Needed: 2,000 a year of the cross shaft on which a floor scrubber's two lift arms turn through 13.5°. From the machine's centre plane, each arm has a plastic bush with a 16.2 mm bore between 135 and 164.4 mm, and the frame's 5 mm side plates have 16.3 mm holes between 165 and 170 mm; the drive wheels' inner faces are at 213 mm. When the machine drives its nose against a wall, the right arm pushes with 887 N, centred 139 mm out, and the shaft must stay in place sideways in spray and detergent, yet come out for service.

The bushes and the frame holes set a 16 mm shaft. What is left to choose is the material and how it stays in.

Stainless 303 turns easily and needs no coating, which would wear off in the bushes. Bright bar already has the right diameter, so only the ends are worked: faced, chamfered 1 mm, and grooved to 12 mm for an E-clip.

The grooves start 170.6 mm from the middle, which leaves 0.6 mm of play at each frame plate. The whole shaft is 351.2 mm long, so its ends stop 37 mm short of the wheels. With one wheel off, and the clip at the shaft's other end, it slides out on that wheel's side.

The right arm's load acts 28.5 mm from the middle of the side plate. Bending stress is at most 887 × 28.5 / (π × 16³/32) = 63 MPa.

The part in build123d (millimetres):

```python
"""Lift shaft."""

import math
from build123d import *

FRAME_HALF = 170
END_PLAY = 0.6  # of pins and shafts, for folded and welded pieces with their coat
LIFT_SHAFT_D = 16


def outline(corners, grow=0.0):
    """A closed outline through corners (u, v) or (u, v, radius), grown by an even distance."""
    points = [Vector(c[0], c[1]) for c in corners]
    sense = math.copysign(1, sum(a.cross(b).Z for a, b in zip(points, points[1:] + points[:1])))
    bends = []
    for k, point in enumerate(points):
        come, go = (point - points[k - 1]).normalized(), (points[(k + 1) % len(points)] - point).normalized()
        turn = math.atan2(come.cross(go).Z, come.dot(go))
        out = Vector(come.Y + go.Y, -come.X - go.X) * (sense / (1 + come.dot(go)))
        tip = point + out * grow
        radius = (corners[k][2] if len(corners[k]) > 2 else 0) + grow * sense * math.copysign(1, turn)
        if radius < 0.05 or abs(turn) < 1e-4:
            bends.append((tip, None, tip))
            continue
        leg = radius * math.tan(abs(turn) / 2)
        bends.append((tip - come * leg, tip + (go - come).normalized() * radius * (1 / math.cos(turn / 2) - 1), tip + go * leg))
    edges = []
    for (start, middle, end), following in zip(bends, bends[1:] + bends[:1]):
        if middle is not None:
            edges.append(Edge.make_three_point_arc(start, middle, end))
        if (following[0] - end).length > 1e-5:
            edges.append(Edge.make_line(end, following[0]))
    return Face(Wire(edges))


def turned(section, mode=Mode.ADD, at=Location()):
    """Revolves a section of corners (r, z) about the z axis of a place."""
    return revolve(at * (Plane.XZ * outline(section)), Axis(at.position, at.z_axis.direction), mode=mode)


CLIP = {9: (18.5, 1.1), 12: (23, 1.3)}  # DIN 6799, by the groove's diameter: outside, thickness
SHAFT_GROOVE = FRAME_HALF + END_PLAY
LIFT_SHAFT_HALF, SHAFT_GROOVE_W = SHAFT_GROOVE + 5, CLIP[12][1] + 0.05

r, end = LIFT_SHAFT_D / 2, LIFT_SHAFT_HALF
half = [(r, SHAFT_GROOVE), (6, SHAFT_GROOVE), (6, SHAFT_GROOVE + SHAFT_GROOVE_W), (r, SHAFT_GROOVE + SHAFT_GROOVE_W), (r, end - 1), (r - 1, end), (0, end)]
with BuildPart() as shaft:
    turned(half + [(u, -v) for u, v in reversed(half)])

result = shaft.part
```
